This block joins a drone's side rail to its rear cross beam and carries a folding arm; 600 a year, half for the left, where the arm joint is mirrored. In mm from the aircraft's centre (x outward, y aft, z up from mid-rail), the rail's 20 × 55 inside has its outer wall at x 209.5 and ends at y 172, with M5 holes at y 136 and 160, z ±16, and 10 mm pins at y 148, z ±19, in holes reamed through rail and block together, and must still pass leads; the beam, equal inside and centred on y 258.5, ends at x 143, with M6 bolts at x 104 and 132 and an 8 mm pin at 118. The arm's fork seats at (204, 214.5), facing 41° aft of x, with a 34.9 × 2.5 spigot over a 2 mm rubber flange, a 30 mm cable way, and four M6 screws and a 4 mm pin on a 22.5 radius, rolled 22.5°, the pin on the rail's side, 45° below level on the right and level on the left; thrust is 343 N, 691 out.

Thrust puts 343 × 0.691 = 237 N m on the fork's face. Rolled by 22.5°, the screws stand 20.8 and 8.6 mm from the middle, so the worst one pulls 237,000 × 20.8 / (2 × (20.8² + 8.6²)) = 4.9 kN. I give it 13 mm of M6 thread in a 20 mm wall.

Two tongues and a slanted face suit milling from a 6061-T6 block, anodised afterwards. The block is 54.7 mm high, 0.3 mm less than the tubes' inside. The beam tongue is 19.7 mm thick and fills its tube; the rail tongue is only 10 mm, which leaves half the rail for leads. Hollow corners have an 8.5 mm radius for the cutter.

The face has eight threads at 45° and two pin holes. Turned over, the same block therefore takes the mirrored joint on the left. A 35 mm recess, 5 mm deep, holds spigot and rubber flange.

CAD program (CadQuery, mm):

```python
"""Rear corner."""

import math
import cadquery as cq

SIDES = (1, -1)
PITCH = {6: 1}  # ISO metric coarse
CLEAR = {6: 6.6}  # ISO 273 medium
LEAD_IN = 0.5  # chamfer at the mouth of a fit
BOX_W, BOX_H, BOX_WALL = 25, 60, 2.5  # rails and cross beams
FRAME_X, RAIL_END = 212, 172
BEAM_Y = 258.5
TONGUE_T, TONGUE_PLAY, RAIL_TONGUE_END, BEAM_TONGUE_END = 10, 0.3, 126, 94
CORNER_H, CORNER_WALL, CORNER_PAD, CORNER_R = BOX_H - 2 * BOX_WALL - TONGUE_PLAY, 20, 36, 8.5
RAIL_SCREWS = [(y, z) for y in (136, 160) for z in (16, -16)]
RAIL_PINS = [(148, z) for z in (19, -19)]
RAIL_PIN_D = 10  # finished size, reamed through rail and tongue together
BEAM_BOLTS = (104, 132)
BEAM_PIN_X = sum(BEAM_BOLTS) / 2
BEAM_PIN_D = 8
JOINT, SWEEP = (238, 244), 41
HINGE_LEAN = 22.5  # front arms fold upward, rear arms downward
FORK_L = 45
FORK_BORE = 30
FORK_SPIGOT = 35
FORK_PILOT = 2.5
FORK_BOLT_R = 22.5
LINER_WALL = 2
CORNER_WAY, CORNER_RECESS = CORNER_WALL + 8, FORK_PILOT + 0.5 + LINER_WALL
SPRING_PIN_D = 4
FORK_PIN_L = 10
FORK_PIN_ANGLE = 22.5


def tap_drill(d):
    return round(d - PITCH[d], 1)


def polar(r, angle):
    return r * math.cos(math.radians(angle)), r * math.sin(math.radians(angle))


def corner_pad():
    """The slanted face of a corner, on which the hinge fork sits; a corner is drawn as if it were at +x, +y."""
    out = cq.Vector(*polar(1, SWEEP), 0)
    return cq.Plane(cq.Vector(*JOINT, 0) - out * FORK_L, cq.Vector(0, 0, 1).cross(out), out)


def pad_bores(points, section):
    """Turned cutters sunk into the pad; the section is given as (radius, depth)."""
    tool = (
        cq.Workplane("XZ")
        .polyline([(r, -depth) for r, depth in section])
        .close()
        .revolve(360, (0, 0, 0), (0, 1, 0))
        .val()
    )
    return cq.Workplane(pad).pushPoints(points).eachpoint(lambda loc: tool.moved(loc), True)


pad = corner_pad()
x_out, half = FRAME_X - BOX_WALL, (BOX_W - 2 * BOX_WALL - TONGUE_PLAY) / 2
inner = pad.origin - pad.zDir * CORNER_WALL
at_y = lambda p, y: (p.x + pad.xDir.x * (y - p.y) / pad.xDir.y, y)
at_x = lambda p, x: (x, p.y + pad.xDir.y * (x - p.x) / pad.xDir.x)
edge = pad.origin - pad.xDir * CORNER_PAD
hollows = [(x_out, RAIL_END + 5), at_y(inner, BEAM_Y - half), at_x(inner, x_out - TONGUE_T)]


def in_hollow(e):
    return any(math.dist((e.Center().x, e.Center().y), h) < 0.1 for h in hollows)


corner = (
    cq.Workplane("XY")
    .polyline([
        (x_out, RAIL_TONGUE_END),
        hollows[0],
        (edge.x, edge.y),
        at_y(pad.origin, BEAM_Y + half),
        (BEAM_TONGUE_END, BEAM_Y + half),
        (BEAM_TONGUE_END, BEAM_Y - half),
        hollows[1],
        hollows[2],
        (x_out - TONGUE_T, RAIL_TONGUE_END),
    ])
    .close()
    .extrude(CORNER_H / 2, both=True)
)
corner = corner.edges("|Z").filter(lambda e: not in_hollow(e)).chamfer(1)
corner = corner.edges("|Z").filter(in_hollow).fillet(CORNER_R)

# Way through the pad, with a recess for the fork's spigot
corner = corner.cut(pad_bores([(0, 0)], [
    (0, 0),
    (FORK_SPIGOT / 2 + LEAD_IN, 0),
    (FORK_SPIGOT / 2, LEAD_IN),
    (FORK_SPIGOT / 2, CORNER_RECESS),
    (FORK_BORE / 2, CORNER_RECESS),
    (FORK_BORE / 2, CORNER_WAY),
    (0, CORNER_WAY),
]))

# Eight threads and two pin holes take the fork leaning either way.
# A blind thread is drilled three pitches deeper; blind holes end in the drill's point.
bolt_d, thread = 6, 13
r, deep = tap_drill(bolt_d) / 2, thread + 3 * PITCH[bolt_d]
corner = corner.cut(pad_bores(
    [polar(FORK_BOLT_R, HINGE_LEAN + 45 * k) for k in range(8)],
    [(0, 0), (bolt_d / 2, 0), (bolt_d / 2, thread), (r, thread), (r, deep), (0, deep + 0.6 * r)],
))
r, deep = (SPRING_PIN_D + 0.1) / 2, FORK_PIN_L / 2
corner = corner.cut(pad_bores(
    [polar(FORK_BOLT_R, 180 + FORK_PIN_ANGLE + s * HINGE_LEAN) for s in SIDES],
    [(0, 0), (r, 0), (r, deep), (0, deep + 0.6 * r)],
))

# Rail tongue
rail = cq.Workplane("YZ", origin=(x_out, 0, 0))
corner = corner.copyWorkplane(rail).pushPoints(RAIL_SCREWS).hole(5, TONGUE_T)
corner = corner.copyWorkplane(rail).pushPoints(RAIL_PINS).hole(RAIL_PIN_D, TONGUE_T)

# Beam tongue
beam = cq.Workplane("XY", origin=(0, BEAM_Y, CORNER_H / 2))
corner = corner.copyWorkplane(beam).pushPoints([(x, 0) for x in BEAM_BOLTS]).hole(CLEAR[6], CORNER_H)
corner = corner.copyWorkplane(beam).pushPoints([(BEAM_PIN_X, 0)]).hole(BEAM_PIN_D, CORNER_H)

result = corner
```
